- Covers the coin cell in the back of a hand remote. A child must not be able to open it without a tool.
- Datum: the centre of the recess, on the case's outer face; depth runs inward.
- The recess is 28 x 50 mm, with 4 mm corners, 3.3 mm deep, its walls leaning in by 2°.
- In its floor is a 24 x 33 mm opening for the cell. Screw bosses for 2.2 mm screws lie under the floor, 20.5 mm from the centre on the long axis.
- The back must stay smooth in the palm and on a table.
- Needed: 3,000 a year.

Two screws answer the need for a tool, so there is no latch to design. The door is an ABS moulding that fills the recess flush, with walls that lean by the same 2°. A solid block 3.3 mm thick would sink, so it is cored out from inside to a 1.4 mm skin with a rim.

Each screw has a well of 4.9 mm bore with a 1.2 mm floor that sits on the recess's floor. That leaves 2.1 mm of depth for a head 1.8 mm high, so nothing stands proud in the palm.

A lost screw leaves the cell within a child's reach, and UL 4200A asks for captive screws. Through a plain clearance hole of 2.5 mm the 2.2 mm thread would drop out once it was undone. So the hole in the well's floor is 1.9 mm, 0.3 mm less than the thread, and the 6.5 mm screws have a blunt end and a shank waisted to 1.5 mm for the first 3.9 mm under the head, which leaves 2.6 mm of thread. The case's designer is asked to open the first 2.8 mm of each boss's hole to 2.6 mm. The thread is turned through the door's 1.2 mm floor once. When the screw is undone, the thread comes free of the boss in that wider room, still under the floor, and cannot drop out again. It grips the boss over only 6.5 - 1.2 - 2.8 = 2.5 mm, about three turns, so its hold after repeated changes of the cell must be tested on the first mouldings.

Play at the long sides is 0.2 mm. At the ends it is 0.55 mm, because the gate's stub stands on one of them.

CAD program (build123d, mm):

```python
"""Battery door. The origin is the middle of the remote's back: the recess's centre lies at y = -16, and z runs inward from the outer face."""

import math
from build123d import *

Z = Vector(0, 0, 1)
DRAFT = 0.7
LEAN = math.tan(math.radians(DRAFT))
SMALL = 2.2
MEDIUM = 2.9
LARGE = 3.5
WELL = {SMALL: 4.9, MEDIUM: 6.6, LARGE: 7.8}
WELL_WALL, WELL_FLOOR = 1.6, 2
DOOR, DOOR_Y, DOOR_H, DOOR_SCREW = (28, 50), -16, 3.3, 20.5
DOOR_PLAY = (0.2, 0.55)  # at its sides, and at its ends, where the gate's stub stands
CAPTIVE_HOLE = 1.9  # wider than the screws' waist of 1.5 and narrower than their thread, so that they stay in the door


def rod(at, way, d, length):
    return Solid.make_cylinder(d / 2, length, Plane(at, z_dir=way))


def boss(tip, way, d, length):
    """A drafted boss, d at its tip, that widens along the way to its root."""
    return Solid.make_cone(d / 2, d / 2 + length * LEAN, length, Plane(tip, z_dir=way))


def well(end, way, screw, length, wall=WELL_WALL):
    """The outside of a sunk screw seat that ends on another piece's boss."""
    return boss(end, way, WELL[screw] + 2 * wall, length)


def well_bore(end, way, screw, length, floor=WELL_FLOOR, hole=None):
    return [boss(Vector(end) + way * floor, way, WELL[screw], length), rod(end, way, hole or screw + 0.3, floor)]


screws = [(0, DOOR_Y + s * DOOR_SCREW, DOOR_H) for s in (1, -1)]
wide, long = DOOR[0] - 2 * DOOR_PLAY[0], DOOR[1] - 2 * DOOR_PLAY[1]
with BuildPart() as door:
    with BuildSketch(Plane((0, DOOR_Y, 0))):
        RectangleRounded(wide, long, 3.8)
    extrude(amount=DOOR_H, taper=2)
    with BuildSketch(Plane((0, DOOR_Y, DOOR_H))):
        RectangleRounded(wide - 3, long - 3, 2.4)
    extrude(amount=1.4 - DOOR_H, taper=2, mode=Mode.SUBTRACT)
    add([well(p, -Z, SMALL, DOOR_H - 1, 1.1) for p in screws])
    add([cut for p in screws for cut in well_bore(p, -Z, SMALL, DOOR_H, 1.2, CAPTIVE_HOLE)], mode=Mode.SUBTRACT)

result = door.part
```
